A stepper motor drives a small linear stage through a long screw on its shaft. This part holds the motor to the stage's bed. Distances run from the screw's axis and the motor's mounting face.

- Motor: 28 square, pilot 21.97 diameter and 1.65 high, four M2.5 threads on a 23 square. Only their first 3.8 mm is free. M2.5 x 10 screws are stocked.
- Screw: 8 diameter, passes through.
- Bed: 30 wide, flat 23 below the axis, with a shoulder 7 from the motor's face. Two M3 screws rise 6.2 above the flat, 18 apart and 4 from the motor's face. A 3 mm pin stands 3 high midway between them.
- End stop: four screw heads, 5.5 diameter on a 16 circle, strike the side away from the motor.
- Load: 110 N along the axis, either way. The motor sheds 4 W.
- Nothing may rise more than 14 above the axis.
- Quantity: 1,500 a year.

The motor must be centred on the bed without adjustment, so both locations are cut into one block of 6061-T6, which also carries the 4 W away. It is milled and anodised black.

The plate fills the 7 mm up to the shoulder. An M2.5 x 10 screw then enters the motor by 3 mm, inside the free 3.8. The pilot sits in a 22 mm recess, 2 deep, so the motor seats on its face and not on the pilot's end.

The passage is 10 mm wide. It clears the screw by 1 mm all round, yet the stop's heads begin 5.25 from the axis and land wholly on metal.

In the foot, a 3.02 slot over the pin sets the plate sideways only and leaves the shoulder to square it. At the foot, 110 N x 23 mm on the section left beside slot and threads gives about 15 MPa.

CAD program (build123d, mm):

```python
"""Motor plate."""

from build123d import *

WIDTH = 30
HEIGHT = 42
AXIS_Z = 28
EDGE = 0.3
BREAK = 0.15
PITCH = {1.6: 0.35, 2.5: 0.45, 3: 0.5, 4: 0.7, 13: 0.5}  # ISO coarse threads, and a fine M13x0.5
CLEAR = {2.5: 2.9, 3: 3.4}
RUN_OUT = 2  # pitches of core hole under a blind thread
STEP_Z = 5
FOOT_SPAN = 18
FOOT_INSET = 4
FOOT_DEPTH = 7.3
DOWEL_L = 6
DOWEL_SINK = 3
PLATE_T, PLATE_R = 7, 2
PASSAGE_D = 10
SLOT_W, SLOT_ROOM = 3.02, 0.3  # the dowel in this slot centres a plate, and the step's shoulder squares it
BOLT_SQUARE = 23
PILOT_D = 22
RECESS_DEPTH = 2
SLOT_DEPTH = DOWEL_L - DOWEL_SINK + SLOT_ROOM
FOOT_Y = STEP_Z - AXIS_Z


def row(pitch, count, middle=0):
    return [middle + pitch * (k - (count - 1) / 2) for k in range(count)]


def grid(x_span, y_span, middle=0):
    return [(x, y) for x in row(x_span, 2, middle) for y in row(y_span, 2)]


def foot_points(inner_z):
    return [(x, abs(inner_z - PLATE_T + FOOT_INSET)) for x in row(FOOT_SPAN, 2)]


BOLT_POINTS = grid(BOLT_SQUARE, BOLT_SQUARE)
FOOT_FACE = Plane.XZ.offset(-FOOT_Y)
HANGING = (Align.CENTER, Align.CENTER, Align.MAX)


def blind_thread(d, depth):
    Cylinder(d / 2, depth, align=HANGING, mode=Mode.SUBTRACT)
    Cylinder((d - PITCH[d]) / 2, depth + RUN_OUT * PITCH[d], align=HANGING, mode=Mode.SUBTRACT)


def seat(d, depth, lead_in=EDGE):
    Cylinder(d / 2, depth, align=HANGING, mode=Mode.SUBTRACT)
    Cone(d / 2, d / 2 + lead_in, lead_in, align=HANGING, mode=Mode.SUBTRACT)


def plate_outline(top_z):
    with BuildSketch() as outline:
        with Locations((0, FOOT_Y)):
            Rectangle(WIDTH, top_z - STEP_Z, align=(Align.CENTER, Align.MIN))
        fillet(outline.vertices().group_by(Axis.Y)[-1], PLATE_R)
    return outline.sketch


def dowel_slot(inner_z):
    """On a plate's foot, open toward its inner face."""
    with BuildSketch() as slot:
        with Locations((0, inner_z)):
            SlotCenterToCenter(2 * (PLATE_T - FOOT_INSET + SLOT_ROOM), SLOT_W, rotation=90)
    return slot.sketch


def plate_blank(top_z, inner_z):
    """A plate about the screw's axis; z = 0 is its motor-side face, and the face at inner_z looks at the carriage."""
    with BuildPart() as plate:
        extrude(plate_outline(top_z), PLATE_T)
        chamfer(plate.edges().group_by(Axis.Z)[0] + plate.edges().group_by(Axis.Z)[-1], EDGE)
        with Locations(FOOT_FACE), Locations(*foot_points(inner_z)):
            blind_thread(3, FOOT_DEPTH)
        extrude(FOOT_FACE * dowel_slot(inner_z), -SLOT_DEPTH, mode=Mode.SUBTRACT)
        extrude(FOOT_FACE.offset(-EDGE) * dowel_slot(inner_z), EDGE, taper=-45, mode=Mode.SUBTRACT)
    return plate.part


with BuildPart() as plate:
    add(plate_blank(HEIGHT, PLATE_T))
    with Locations(Rot(180, 0, 0)):
        seat(PILOT_D, RECESS_DEPTH)  # NEMA 11 pilot
    with Locations((0, 0, PLATE_T)):
        seat(PASSAGE_D, PLATE_T, BREAK)
    with Locations(*BOLT_POINTS):
        Hole(CLEAR[2.5] / 2)

result = plate.part
```
